On top of a robot's lifting rod a camera head turns by up to 180° either way. This piece joins them: fixed to the rod, it is the head's hollow pivot.

Heights are from its lower edge, which stops 2 mm above the mast.

- Rod: 50 mm outside, 44 inside, top end at 22; two 4.3 mm holes at 11, 70° apart; a 4 mm notch between them, at 18, for a pin that sets the angle.
- A plug stands in the rod up to 27. Round its top a 2.5 mm lead needs a coil space 40 mm wide, from the rod's end up to 39.
- Head: underside at 48, 118 mm wide.
- Two 6805 bearings (bore 25) from 53.5 to 67.5; gear wheel, bore 25, from 67.5 to 88, with a set screw at 74; then a DIN 471 ring.
- Slip ring capsule: 12.4 mm, foot at 53.
- Loads: 50 N weight, 3 Nm turning, 40 N sideways at 119.

Indoors, visible; 100 a year.

Rod socket and bearing seats must share one axis, or the head leans, and the horizon tips in its picture as it turns. So collar and pivot are one turned piece of aluminium 6061: the spindle first, then the cone and the socket.

The socket is 50.2 mm wide and 22 mm deep. Its shoulder rests on the rod's end and takes the weight. A 4 mm pin sets the angle, and two M6 dog-point screws stand in the rod's holes. At 25 mm radius, 3 Nm loads them with only 120 N.

Above lies the 40 mm room for the coiled lead, then a 9 mm passage and a 12.5 mm bore with a ledge for the slip ring.

The spindle is 25 mm, with a shoulder under the bearings, a flat for the gear's set screw and a groove for the ring. Sideways, 40 N on a 65 mm lever gives about 2 MPa at its root.

Outside, it widens from 92 to 110 mm and ends 1 mm below the head.

CAD program (CadQuery, mm):

```python
"""Collar. The flared collar, and the hollow pan spindle on top of it. A pin clocks it on the rod, and two dog points lock it there."""

import math
import cadquery as cq

DOWEL = 4
COLLAR_Z = 1543
ROD_D = 50
ROD_Z = (275, 1565)
COLLAR_PIN_Z = 1561
REARWARD = (55, 125)
COLLAR_D = (92, 110)
COLLAR_BAND = 6
HEAD_Z = 1591
HEAD_SEAM_Z = 1612
LIP = 1.5
SLIP_RING_Z = HEAD_Z + 5
LOOP_ROOM = 40
WORM_Z = 14
WORM_FACE = 10
SET_SCREW_Z = 5
BEARINGS = {"625": (5, 8.5, 16, 5), "6001": (12, 17.1, 28, 8), "6004": (20, 27, 42, 12), "6805": (25, 28.8, 37, 7)}  # bore, inner ring, outside, width


def chamfered(profile):
    """The corners of a turned profile; a third number breaks that corner by so much."""
    points = []
    for before, here, after in zip([profile[-1], *profile], profile, [*profile[1:], profile[0]]):
        ends = (before, after) if len(here) > 2 else ()
        points += [tuple(h + (e - h) * here[2] / math.dist(end[:2], here[:2]) for h, e in zip(here[:2], end)) for end in ends] or [here]
    return points


def turned(profile):
    """Revolves a profile of (radius, z) about z."""
    return cq.Workplane("XZ").polyline(chamfered(profile)).close().revolve(360, (0, 0), (0, 1))


def make_ring(bore, outside, high):
    """A plain ring; here it cuts the groove for the DIN 471 ring."""
    return cq.Workplane("XY").circle(outside / 2).circle(bore / 2).extrude(high)


FLAT_R = 11.5
TEETH_Z = (WORM_Z - WORM_FACE / 2, WORM_Z + WORM_FACE / 2)
COLLAR_H = HEAD_Z - COLLAR_Z - 1
SOCKET = ROD_Z[1] - COLLAR_Z
PAN_BEARINGS = [HEAD_SEAM_Z - LIP - k * BEARINGS["6805"][3] for k in (2, 1)]
SPINDLE_H = HEAD_SEAM_Z + TEETH_Z[1] + 4 - COLLAR_Z
COLLAR_PROFILE = [(ROD_D / 2 + 0.1, 0, 1), (COLLAR_D[0] / 2, 0, 1.5), (COLLAR_D[0] / 2, COLLAR_BAND), (COLLAR_D[1] / 2, COLLAR_H, 0.5), (14.2, COLLAR_H), (14.2, PAN_BEARINGS[0] - COLLAR_Z), (12.5, PAN_BEARINGS[0] - COLLAR_Z),
                  (12.5, SPINDLE_H, 0.6), (6.25, SPINDLE_H, 0.5), (6.25, SLIP_RING_Z - COLLAR_Z), (4.5, SLIP_RING_Z - COLLAR_Z), (4.5, COLLAR_H - 8), (LOOP_ROOM / 2, COLLAR_H - 8), (LOOP_ROOM / 2, SOCKET), (ROD_D / 2 + 0.1, SOCKET)]
SPINDLE_GROOVE, SPINDLE_FLAT_Z = (23.9, SPINDLE_H - 4, 1.3), HEAD_SEAM_Z + SET_SCREW_Z - COLLAR_Z  # for DIN 471 25
FLAT_W = 6

collar = turned(COLLAR_PROFILE)
collar = collar.cut(make_ring(SPINDLE_GROOVE[0], 30, SPINDLE_GROOVE[2]).translate((0, 0, SPINDLE_GROOVE[1])))
collar = collar.cut(
    cq.Workplane("XY", origin=(0, -14, SPINDLE_FLAT_Z)).box(12, 14 - FLAT_R, FLAT_W, centered=(True, False, True))
)
for angle in REARWARD:
    dog_point = cq.Workplane("YZ", origin=(0, 0, SOCKET / 2)).circle(6 / 2).extrude(60)
    collar = collar.cut(dog_point.rotate((0, 0, 0), (0, 0, 1), angle))
collar = collar.cut(cq.Workplane("XZ", origin=(0, 0, COLLAR_PIN_Z - COLLAR_Z)).circle(DOWEL / 2).extrude(-60))

result = collar
```
